This pinion drives the output wheel of a hobby servo, the most heavily loaded mesh in it. Heights are from the lower thrust face on its pin.

- Output wheel: brass, 32 teeth, module 0.5, no shift, 20 degrees, axis 11.4 mm away, face from 0.1 to 4.1 mm. The ratio must lie between 2.4 and 2.5.
- Torque of 0.56 N m comes in through a brass wheel 3 mm thick with a 7.0 mm hole, its underside at 4.45 mm. Wheel and pinion must turn as one.
- It turns on a fixed hardened pin of 2.0 mm, greased, at up to 138 rpm.
- The upper thrust face is at 7.65 mm; some end play must remain.
- The mesh sees 159 N at stall.

Yearly need: 100,000.

Thirteen teeth give 32 / 13 = 2.46. So few teeth would be undercut without a shift of about 0.24; I take +0.31, which also suits the 11.4 mm centres. The root is then 5.56 mm across, leaving 1.8 mm of steel round the bore.

The part is 16MnCr5, case hardened, because each of its teeth works 2.46 times as often as one on the brass wheel and it also runs on a hardened pin. The bore is reamed to 2.02 mm.

The teeth are hobbed over the whole 7.4 mm length. Over the upper 3 mm the blank is turned to only 7.08 mm beforehand, so the short teeth there bite 0.04 mm a side into the wheel's 7.0 mm hole. That carries the torque without a key, and the step where the full teeth begin stops the wheel at its height. The length leaves 0.25 mm of end play between the thrust faces.

CAD program (build123d, mm):

```python
"""Pinion 3, drawn upside down: z = 0 is its upper end in the servo, where the brass wheel sits, and +z points down to the lower thrust face."""

import math
from build123d import *

MOTOR_PINION = (0.3, 9, 0.4)
PINION_1 = (0.3, 11, 0.45)
PINION_2 = (0.4, 9, 0.4)
PINION_3 = (0.5, 13, 0.31)
PRESSURE_ANGLE, ROOT_ROUND, PINION_BACKLASH, WHEEL_BACKLASH = 20, 0.3, 0.01, 0.04
TOOTH_CHAMFER = 0.1
WHEEL_3_T = 3.0
PINION_3_L = 7.4
HOLE_3_D = 7.0
BITE = 0.08
PIN_BORE = 2.02


def tan(degrees):
    return math.tan(math.radians(degrees))


def polar(radius, degrees):
    return radius * math.cos(math.radians(degrees)), radius * math.sin(math.radians(degrees))


def tip_d(gear):
    module, teeth, shift = gear
    return module * (teeth + 2 + 2 * shift)


def root_d(gear):
    module, teeth, shift = gear
    return module * (teeth - 2.5 + 2 * shift)


def backlash(gear):
    return PINION_BACKLASH if gear in (MOTOR_PINION, PINION_1, PINION_2, PINION_3) else WHEEL_BACKLASH


def tooth_gaps(gear):
    """The gaps of an involute gear that has a tooth on +x."""
    module, teeth, shift = gear
    pitch_r, root_r, rim_r, round_r = module * teeth / 2, root_d(gear) / 2, tip_d(gear) / 2 + 0.05 * module, ROOT_ROUND * module
    base_r = pitch_r * math.cos(math.radians(PRESSURE_ANGLE))
    involute = lambda r: math.sqrt(max((r / base_r) ** 2 - 1, 0)) - math.acos(min(base_r / r, 1))
    half_tooth = (module * (math.pi / 2 + 2 * shift * tan(PRESSURE_ANGLE)) - backlash(gear)) / (2 * pitch_r) + involute(pitch_r)
    half_gap = lambda r: 180 / teeth - math.degrees(half_tooth - involute(r))
    radii = [root_r + round_r + (rim_r - root_r - round_r) * k / 6 for k in range(7)]
    half_root = half_gap(radii[0]) - math.degrees(round_r / root_r)
    with BuildSketch() as gap:
        with BuildLine():
            for side in (1, -1):
                Spline(*[polar(r, side * half_gap(r)) for r in radii])
                RadiusArc(polar(root_r, side * half_root), polar(radii[0], side * half_gap(radii[0])), side * 1.1 * round_r)
            ThreePointArc(polar(root_r, half_root), (root_r, 0), polar(root_r, -half_root))
            Polyline(polar(rim_r, half_gap(rim_r)), (rim_r + module, 0), polar(rim_r, -half_gap(rim_r)))
        make_face()
    with BuildSketch() as gaps:
        with PolarLocations(0, teeth, start_angle=180 / teeth):
            add(gap.sketch)
    return gaps.sketch


def half_section(points):
    """Half the section of a round piece, from (radius, height) corners."""
    with BuildSketch(Plane.XZ) as section:
        with BuildLine():
            Polyline(*points, close=True)
        make_face()
    return section.sketch


def pinion_profile(gear, length, hole_d, spigot_l):
    """From the spigot's end to the free end of the teeth. The spigot's shortened teeth bite into the wheel's hole like a knurl."""
    rim, spigot, c = tip_d(gear) / 2, (hole_d + BITE) / 2, TOOTH_CHAMFER
    return [(spigot - 2 * c, 0), (spigot, 2 * c), (spigot, spigot_l), (rim, spigot_l), (rim, length - c), (rim - c, length)]


def plain_bore(d, length, c=TOOTH_CHAMFER):
    return [(d / 2 + c, length), (d / 2, length - c), (d / 2, c), (d / 2 + c, 0)]


gear = PINION_3
outside = pinion_profile(PINION_3, PINION_3_L, HOLE_3_D, WHEEL_3_T)
inside = plain_bore(PIN_BORE, PINION_3_L)

blank, gaps, height = half_section([*outside, *inside]), tooth_gaps(gear), outside[-1][1]
with BuildPart() as part:
    revolve(blank, Axis.Z)
    extrude(gaps, amount=height, dir=(0, 0, 1), mode=Mode.SUBTRACT)

result = part.part
```
